Five cable sockets sit in the front wall of a carriage housing folded from 1.5 mm aluminium, and the wall needs backing up there so that plugging in with about 50 N doesn't make it flex. Seen from the front, from the wall's lower left corner (x right, z up), four M12 sockets are at x/z 70/93, 96/96, 92/137 and 98/162 mm, and one M20 socket with a 32 mm square flange is at 73/53. The area is free from x 5 to another socket's edge at x 113, and over the wall's full height of 229 mm; the carriage works indoors, and 60 are built a year.

The sockets already clamp the wall between flange and nut, so they can clamp a second plate with it. The panel then needs no screws of its own.

It is a flat plate of 2 mm aluminium 5052-H32, cut by laser, tumbled and anodised. It lies on the outside of the wall. Two loose plates add their stiffness by the cube of thickness: where the panel lies, (1.5³ + 2³)/1.5³ = 3.4 times the bare wall. Beside it the wall stays 1.5 mm thick, so the wall as a whole gains less than that.

The plate is 60 × 172 mm with 8 mm corners, from x 52 to 112 and z 18 to 190. That takes in all five sockets and stops 1 mm short of the neighbouring one.

The holes are 12.2 and 20.2 mm, 0.2 mm over the threads, so the sockets also line the panel up with the wall.

The part in CadQuery (millimetres):

```python
"""Socket panel, in its place on the housing: the wall's lower left corner is at x = -245, z = 0, its outer face at y = 80, and y runs inward."""

import cadquery as cq

HOOD_Y = 80
PANEL_X, PANEL_Z, PANEL_T = (-193, -133), (18, 190), 2
PANEL_SOCKETS = [(-175, 93), (-149, 96), (-153, 137), (-147, 162)]
LAN_AT = (-172, 53)

wall = cq.Workplane("XZ", origin=(0, HOOD_Y, 0))

panel = (
    wall.moveTo(sum(PANEL_X) / 2, sum(PANEL_Z) / 2)
    .rect(PANEL_X[1] - PANEL_X[0], PANEL_Z[1] - PANEL_Z[0])
    .extrude(PANEL_T)
    .edges("|Y")
    .fillet(8)
)
panel = panel.cut(wall.pushPoints(PANEL_SOCKETS).circle(12.2 / 2).extrude(PANEL_T))
panel = panel.cut(wall.pushPoints([LAN_AT]).circle(20.2 / 2).extrude(PANEL_T))

result = panel
```
